On each side of a mobile robot, a wheel arm turns between two steel lugs, 6 mm thick and 24 mm high, which are welded to the floor plate and need bracing against a tilting moment of 33 N·m across the robot. Measured outward from a 2 mm steel wall, the lugs cover 18.7 to 24.7 and 47.3 to 53.3 mm; their rear edges lie in one plane, and a steel frame lies 164 mm above the floor plate. A castor sweeps a circle of 62 mm radius, centred 64 mm behind that plane and 80 mm out from the wall; 300 braces are needed a year.

The moment pushes one lug down and pulls the other up. A flat plate across their rear edges takes that in its own plane and passes it to the wall and the frame. I laser cut it from 3 mm S235, which welds to its neighbours.

It is 56 mm wide, 2.7 mm past the outer lug, and 28 mm high there, which leaves room for the welds. At that width the castor passes 6.8 mm behind the lugs, so a 3 mm plate clears it by 3.8 mm.

From there the edge slopes up to a 12 mm wide top, which is welded to the frame. At the outer lug's inner face the plate is 55 mm high, and 33,000 / (3 x 55² / 6) = 22 MPa. The lower inner corner is cut off by 5 mm to clear the weld between wall and floor.

The part in build123d (millimetres):

```python
"""Pivot web. Ties a pair of pivot lugs to the tunnel wall and the top frame. Drawn flat: x outward from the wall, y upward from the floor."""

from build123d import *

SKIRT_Z = 36
LID_Z = 208
PLATE_T = 4
FLOOR_TOP, FRAME_Z = SKIRT_Z + PLATE_T, LID_Z - PLATE_T
TUNNEL_H = FRAME_Z - FLOOR_TOP
PIVOT_Z = 50
ARM_BOSS_D = 28
WEB_T = 3
WEB_W = 56

lugs, snipe = PIVOT_Z + ARM_BOSS_D / 2 - FLOOR_TOP, 5
with BuildPart() as web:
    with BuildSketch():
        Polygon((snipe, 0), (WEB_W, 0), (WEB_W, lugs + 4), (12, TUNNEL_H), (0, TUNNEL_H), (0, snipe), align=None)
    extrude(amount=WEB_T / 2, both=True)

result = web.part
```
